When a tracked roof robot drives along a kerb at 0.3 m/s, this piece must touch the masonry before the track pads do, and slide on it. It is held on the upper face of a plastic chain guide: measured outward from the chain's middle, a metal bracket covers that face up to 23 mm, the pads reach 25, M4 threads stand at 29, 45 mm fore and aft of the middle, and the guide ends at 34. The guide is 8 mm thick there and 220 long; the piece lives outdoors in sun and wet, and six are needed a year.

The strip wears, so it should be cheap and quick to change. I saw it from HDPE strip and drill two holes; HDPE slides well on masonry and takes up almost no water. It must be a UV-stabilised grade, as plain HDPE turns brittle in the sun.

It is 18 mm wide and lies from 24 to 42 mm outside the chain's middle. That leaves 1 mm to the bracket, 10 mm of seat on the guide, and 17 mm standing out past the pads. The holes are therefore 4 mm off the strip's centre line, toward the robot.

A thickness of 6 mm keeps the 8 mm overhang stiff and lets an M4 × 14 screw use the full 8 mm of the guide's thread. At 135 mm long it runs 22.5 mm past each screw. The 4.5 mm holes take up small errors in the guide's threads.

CAD program (build123d, mm):

```python
"""Rubbing strip. X = 0 is its own middle, 33 mm outside the chain's, and X points outward; Z = 0 lies on the guide."""

from build123d import *

CLEAR = {3: 3.4, 4: 4.5, 5: 5.5, 6: 6.6, 8: 9.0}
STRIP_W, STRIP_T, STRIP_L, STRIP_X = 18, 6, 135, 33
STRIP_SCREWS = [(29, y) for y in (-45, 45)]
UP = (Align.CENTER, Align.CENTER, Align.MIN)
PZ = (0, 0, 1)


def at(point, z_dir=PZ, x_dir=None):
    return Location(Plane(point, x_dir=x_dir, z_dir=z_dir))


def lifted(points, z):
    return [(x, y, z) for x, y in points]


def holes(points, along, d, depth):
    with Locations(*[at(p, along) for p in points]):
        Cylinder(d / 2, depth, align=UP, mode=Mode.SUBTRACT)


STRIP_HOLES = [(x - STRIP_X, y) for x, y in STRIP_SCREWS]

with BuildPart() as strip:
    Box(STRIP_W, STRIP_L, STRIP_T, align=UP)
    holes(lifted(STRIP_HOLES, 0), PZ, CLEAR[4], STRIP_T)

result = strip.part
```
